When a racing quadcopter lands on its back, a bar along each side of the roof takes the blow, up to 50 N at mid-span, and joins the front and rear uprights. Each bar is held by two M3 screws, 42 mm apart on a level line, against spacers on its inner side, and a video unit hangs between the bars with its side 1 mm from each. The ends of its four screws stand 7.1 mm above the screw line, and the receiver on its roof reaches 7 mm above it. Propellers turn below, with their hubs seated 17 mm under the screw line, and the clubs need 600 bars a year.

Two screws and a load in one plane ask for a flat strip on edge. I make it from 1.5 mm phenolic laminate, drilled and routed, and use the same piece on both sides.

Bending is greatest midway between the screws, so the strip is deepest there, at 10.2 mm, and slimmer at its ends. A 50 N blow gives 50 × 42 / 4 = 525 N mm, which is 20 MPa on that section, against roughly 100 MPa.

Most of the depth lies above the screw line: 8 mm above and 2.2 mm below. This puts the edge up where the ground strikes: on flat ground the bar touches 0.9 mm before the video unit's screw ends, and 1 mm before the receiver. With an edge only 6.2 mm above the line, the screw ends would touch 0.9 mm before the bar, and the receiver 0.8 mm before it. The lowest point is 3.6 mm below the line, more than 13 mm above the propeller seats. The screw holes are 3.2 mm, and all outside corners are rounded.

CAD program (build123d, mm):

```python
"""Side rail, drawn flat: x runs from front to rear, y is up, and the screw line lies at y = 38.6."""

from math import radians, sin, tan
from build123d import *

CAGE_T = 1.5
M3_HOLE = 3.2
FRONT_POST_Y, POST_PITCH, POST_Z = -24.7, 42, 38.6
REAR_POST_Y = FRONT_POST_Y + POST_PITCH
RAIL_EDGE = [(-28.4, 35, 3.4), (-19, 35, 10), (-14, 36.4, 10), (8, 36.4, 10), (13, 35.3, 10), (20.9, 35.3, 2), (20.9, 41.8, 1.5), (11.5, 42.4, 3), (7, 46.6, 3), (-14.5, 46.6, 3), (-17.5, 42.6, 3), (-28.4, 42.1, 3.4)]  # the top edge stands 0.9 above the video unit's screw ends


def rounded(corners):
    """A face from its corners (x, y, radius)."""
    points, ends, edges = [Vector(x, y) for x, y, _ in corners], [], []
    for k, (_, _, radius) in enumerate(corners):
        here = points[k]
        back, on = (points[k - 1] - here).normalized(), (points[(k + 1) % len(points)] - here).normalized()
        half = radians(back.get_angle(on)) / 2
        reach = radius / tan(half)
        ends.append((here + back * reach, here + (back + on).normalized() * (radius / sin(half) - radius), here + on * reach))
    for k, (start, middle, end) in enumerate(ends):
        edges.append(Edge.make_line(ends[k - 1][2], start))
        if corners[k][2]:
            edges.append(Edge.make_three_point_arc(start, middle, end))
    face = Face(Wire(edges))
    return face if face.normal_at().Z > 0 else -face


POSTS = [(FRONT_POST_Y, POST_Z), (REAR_POST_Y, POST_Z)]

with BuildPart() as rail:
    with BuildSketch():
        add(rounded(RAIL_EDGE))
        with Locations(POSTS):
            Circle(M3_HOLE / 2, mode=Mode.SUBTRACT)
    extrude(amount=CAGE_T)

result = rail.part
```
